A small brushless motor needs its first gear. The shaft is 1.51 mm across with a flat that leaves 1.305 mm; the flat runs 1.6 mm back from the shaft's end, which has a 0.3 mm chamfer. Measure from the start of the flat. The driven wheel is aluminium, module 0.3, 45 teeth, 20 degree pressure angle, profile shift -0.5, at 8.1 mm between centres. Its 1 mm face lies from 0.13 to 1.13 mm. The ratio has to be 5. Torque reaches 21.5 mN m at stall and speed 28,700 rpm unloaded, with frequent reversals, in grease. The part turns inside a 4.8 mm bore that closes 1.8 mm above the datum. It must never slip or creep on the shaft. We need 3,000 a year.

A ratio of 5 against 45 teeth means 9 teeth. So few would be undercut at standard depth, and the shift of +0.5 that the centre distance asks for cures that. It also makes the tips narrow, so I shorten them by 0.15 module, to 3.51 mm across.

The root is 2.25 mm, which leaves 0.375 mm of metal round a 1.5 mm bore. The bore is D-shaped: the flat carries the torque through reversals, and 0.01 mm of interference stops creep along the shaft.

The tooth load is only 21.5 mN m / 1.35 mm = 16 N, so nothing needs hardening. Free-cutting brass is turned from rod, broached for the flat and hobbed. A length of 1.3 mm covers the wheel's face with some over at both ends. The bore's lower mouth has just a 0.1 mm chamfer, because a larger one would eat into that thin rim.

CAD program (build123d, mm):

```python
"""Motor pinion."""

import math
from collections import namedtuple
from build123d import *

Gear = namedtuple("Gear", "module teeth shift topped", defaults=[0])
MOTOR_PINION = Gear(0.3, 9, 0.5, 0.15)
FIRST_PINION = Gear(0.3, 13, 0.5, 0.1)
SECOND_PINION = Gear(0.3, 11, 0.4, 0.1)
THIRD_PINION = Gear(0.5, 11, 0.4, 0.1)
PRESSURE_ANGLE, BACKLASH = 20, 0.015
STUB = {FIRST_PINION: (3.9, 4.4), SECOND_PINION: (3.2, 3.7), THIRD_PINION: (5.1, 5.9)}  # least and largest diameter of the hole
MOTOR_PINION_L = 1.3
BREAK = 0.1
MOTOR_BORE = 1.5
MOTOR_FLAT = 1.3
DOWN = (Align.CENTER, Align.CENTER, Align.MAX)
FLIP = (180, 0, 0)


def polar(r, degrees):
    return Vector(r * math.cos(math.radians(degrees)), r * math.sin(math.radians(degrees)))


def tip_d(gear):
    return gear.module * (gear.teeth + 2 + 2 * gear.shift - 2 * gear.topped)


def root_d(gear):
    return gear.module * (gear.teeth - 2.5 + 2 * gear.shift)


def half_tooth(gear, r, backlash):
    """Half the angle that an involute tooth fills at radius r, in degrees."""
    alpha, pitch_r = math.radians(PRESSURE_ANGLE), gear.module * gear.teeth / 2
    thickness = gear.module * (math.pi / 2 + 2 * gear.shift * math.tan(alpha)) - backlash
    roll = math.acos(min(pitch_r * math.cos(alpha) / r, 1))
    return math.degrees(thickness / (2 * pitch_r) + math.tan(alpha) - alpha - math.tan(roll) + roll)


def toothed(gear, hole=False):
    """A gear's outline with a tooth on +x; or the hole in a wheel that takes this pinion's stub."""
    pitch = 360 / gear.teeth
    inner, outer = (d / 2 for d in (STUB[gear] if hole else (root_d(gear), tip_d(gear))))
    start = inner if hole else inner + 0.4 * gear.module
    flank = [(r, half_tooth(gear, r, 0 if hole else BACKLASH)) for r in (start + (outer - start) * k / 4 for k in range(5))]
    foot = flank[0][1] if hole else pitch / 2 - 0.06 * pitch
    edges = [Edge.make_three_point_arc(*(polar(outer, k * flank[-1][1]) for k in (-1, 0, 1))),
             Edge.make_three_point_arc(*(polar(inner, a) for a in (foot, pitch / 2, pitch - foot)))]
    for side in (-1, 1):
        edges.append(Edge.make_spline([polar(r, side * a) for r, a in flank]))
        if not hole:
            edges.append(Edge.make_tangent_arc(polar(inner, side * foot), polar(1, side * (foot - 90)), polar(start, side * flank[0][1])))
    return Face(Wire([edge.rotate(Axis.Z, k * pitch) for k in range(gear.teeth) for edge in edges]))


def flatted(d, across):
    """A D shaft, or its hole, with the flat toward +x."""
    with BuildSketch() as sketch:
        Circle(d / 2)
        split(bisect_by=Plane.YZ.offset(across - d / 2), keep=Keep.BOTTOM)
    return sketch.sketch


def countersink(d, size):
    """The cone, from z = 0 downward, that gives a hole of that diameter its lead-in."""
    with BuildPart() as cone:
        Cone(0, d / 2 + size, d / 2 + size, align=DOWN)
    return cone.part


with BuildPart() as part:
    with BuildSketch():
        add(toothed(MOTOR_PINION))
        add(flatted(MOTOR_BORE, MOTOR_FLAT), mode=Mode.SUBTRACT)
    extrude(amount=MOTOR_PINION_L)
    add(countersink(MOTOR_BORE, BREAK), rotation=FLIP, mode=Mode.SUBTRACT)

result = part.part
```
